Each time an artificial knee swings straight, a soft pad has to end the movement quietly and then carry about 3 kN, for three million steps. The pad sits in a slot with round ends, 15 x 4.2 mm and 3.8 deep from the face of a metal lug, its root rounded by 0.76; the outer 2 mm of that depth widens to 16.8 x 6.8, and a flat steel ledge presses on the pad until the lug lands on it, which should take 0.65 mm. It must stay in place in sweat and rain yet be replaceable, and 800 are needed yearly.

The pad must be springy, but hard enough to hold 3 kN on about 57 mm², some 53 MPa. Polyurethane of 64 Shore D is chosen for that; its life is to be tested. It is injection moulded.

It stands 4.45 mm high in the 3.8 mm seat, so 0.65 is proud and it shortens by 15 % before the lug takes over. Only the lowest 1.8 mm is held: the foot, 1.2 mm high and 0.1 larger all round than the slot, is pressed in and bonded. Above the foot the sides taper by 3 degrees, and in the wider room the pad stands free and can bulge; rubber-like material hardly changes volume and would otherwise jam solid. The mould parts where the foot is widest. The foot's end is rounded by 0.76 to match the root of its seat.

The model, in OpenSCAD:

```openscad
// Extension bumper. Its rounded foot is pressed and bonded into the seat; in the wider room it stands free.
//
// z = 0 is the seat's floor and the pad points down: the lug's face lies at z = -3.8, the pad's free end at -4.45.

$fn = 96;

BUMPER_W = 15;
BUMPER_L = 4.2;
BUMPER_DEEP = 3.8;
BUMPER_ROOT = 0.76;
// it takes about 3 kN, the peak of a step, and 0.9 J; the lug carries what is more
BUMPER_OUT = 0.65;
BUMPER_FOOT = 1.2;
BUMPER_GRIP = 0.1;
BUMPER_DRAFT = 3;
BUMPER_T = BUMPER_DEEP + BUMPER_OUT;

// half section of one rounded end: drafted pad, straight foot, rounded root
module end_profile() {
    r = BUMPER_L / 2 + BUMPER_GRIP;
    r_free = r - (BUMPER_T - BUMPER_FOOT) * tan(BUMPER_DRAFT);
    polygon(concat(
        [[0, -BUMPER_T], [r_free, -BUMPER_T], [r, -BUMPER_FOOT]],
        [for (a = [0 : 3.75 : 90])
            [r - BUMPER_ROOT + BUMPER_ROOT * cos(a), -BUMPER_ROOT + BUMPER_ROOT * sin(a)]],
        [[0, 0]]
    ));
}

module bumper() {
    hull()
        for (side = [-1, 1])
            translate([side * (BUMPER_W - BUMPER_L) / 2, 0, 0])
                rotate_extrude()
                    end_profile();
}

bumper();
```
